- Closes the outer side of a crawler's left track unit and supports the drive wheel's outer bearing.
- Datum: on the axle line, midway between two axles 200 mm apart; x forward, z up.
- Bearing holder at x −100: four M3 screws on a 26 mm circle, at 0°, 90°, 180° and 270°. The holder centres itself on its bearing, so its screws need play.
- Idler axle at x 100, in a 12 mm sleeve that needs room to travel 2.5 mm each way along x.
- M4 screws into spacers at (−44, 0) and (0, −24); an M3 screw into a guide pin at (78, 0).
- Room: the tread's inner face runs 45.6 mm from the axle line and round both axles. The belt's edge is 10.5 mm inside the plate's outer face.
- Load: up to 160 N at the drive bearing, from belt pull and weight.
- Outdoors, with grit; 20 a year.

A flat sheet would do for the holes but would flex between the axles. I cut the plate from 1.5 mm 5052-H32 and fold both long edges inward, 7.5 mm deep overall. That stiffens it and leaves 3 mm to the belt's edge. The folds run only between the axles and end in round-ended reliefs 1.5 mm wide, so the rounded ends stay flat.

The plate is 276 mm long and 86 mm high over the folds, with ends of 41 mm radius, which stay inside the tread's loop.

The holder's holes are 4 mm for M3, so it can settle on the bearing before its screws are tightened. The idler's opening is a slot of 12.4 × 17.4 mm: the sleeve with 0.4 mm of play, plus 2.5 mm of travel each way. The spacer holes are 4.5 mm and the pin's hole 3.4 mm.

CAD program (CadQuery, mm):

```python
"""Outer plate left."""

import math
import cadquery as cq

CLEAR = {2: 2.4, 3: 3.4, 4: 4.5, 5: 5.5, 8: 8.4}  # clearance holes
RIGHT, LEFT = -1, 1
SIDES = (RIGHT, LEFT)
WHEELBASE = 200
DRIVE_X, IDLER_X = -WHEELBASE / 2, WHEELBASE / 2
PLATE_T, PLATE_L, PLATE_H, PLATE_END_R = 1.5, 276, 86, 41
PLATE_FLANGE = 7.5  # stiffens the plate, 3 clear of the belt
SPACER_SCREWS = [(-44, 0), (0, -24)]  # in the outer plate
HOLDER_PCD = 26
HOLDER_HOLE = 4
LOCK_BACK = 22
RECOIL = 2.5
SLIDE_PLAY = 0.4
SLEEVE_D = 12


def circle_of(pcd, count, start=0):
    return [(pcd / 2 * math.cos(a), pcd / 2 * math.sin(a)) for k in range(count) for a in [math.radians(start + 360 * k / count)]]


HOLDER_HOLES = circle_of(HOLDER_PCD, 4)


def folded_edge(span, width, depth, t):
    """A long edge of a sheet of thickness t, folded up between the two x of span at the inner radius t."""
    y = width / 2
    return (
        cq.Workplane("YZ", origin=(span[0], 0, 0))
        .moveTo(y - 3 * t, 0)
        .lineTo(y - 2 * t, 0)
        .tangentArcPoint((y, 2 * t), relative=False)
        .lineTo(y, depth)
        .lineTo(y - t, depth)
        .lineTo(y - t, 2 * t)
        .tangentArcPoint((y - 2 * t, t), relative=False)
        .lineTo(y - 3 * t, t)
        .close()
        .extrude(span[1] - span[0])
    )


def relieved(blank, span, width, t):
    """A channel's web: the blank less the bend zones, with a round-ended relief at each end of each fold."""
    return (
        blank
        .pushPoints([((span[0] + span[1]) / 2, s * width / 2) for s in SIDES])
        .rect(span[1] - span[0], 4 * t)
        .cutBlind(t)
        .pushPoints([(x, s * width / 2) for x in (span[0] - t / 2, span[1] + t / 2) for s in SIDES])
        .slot2D(6 * t, t, 90)
        .cutBlind(t)
    )


def plate_web():
    """The flat middle of a side plate; its y is up."""
    blank = cq.Workplane("XY").slot2D(PLATE_L, 2 * PLATE_END_R).extrude(PLATE_T)
    slide_d = SLEEVE_D + SLIDE_PLAY
    return (
        relieved(blank, (DRIVE_X, IDLER_X), PLATE_H, PLATE_T)
        .pushPoints(SPACER_SCREWS)
        .circle(CLEAR[4] / 2)
        .cutBlind(PLATE_T)
        .pushPoints([(IDLER_X, 0)])
        .slot2D(2 * RECOIL + slide_d, slide_d)
        .cutBlind(PLATE_T)
        .pushPoints([(DRIVE_X + x, y) for x, y in HOLDER_HOLES])
        .circle(HOLDER_HOLE / 2)
        .cutBlind(PLATE_T)
        .pushPoints([(IDLER_X - LOCK_BACK, 0)])
        .circle(CLEAR[3] / 2)
        .cutBlind(PLATE_T)
    )


flange = folded_edge((DRIVE_X, IDLER_X), PLATE_H, PLATE_FLANGE, PLATE_T)
plate = plate_web().union(flange).union(flange.mirror("XZ"))

result = plate
```
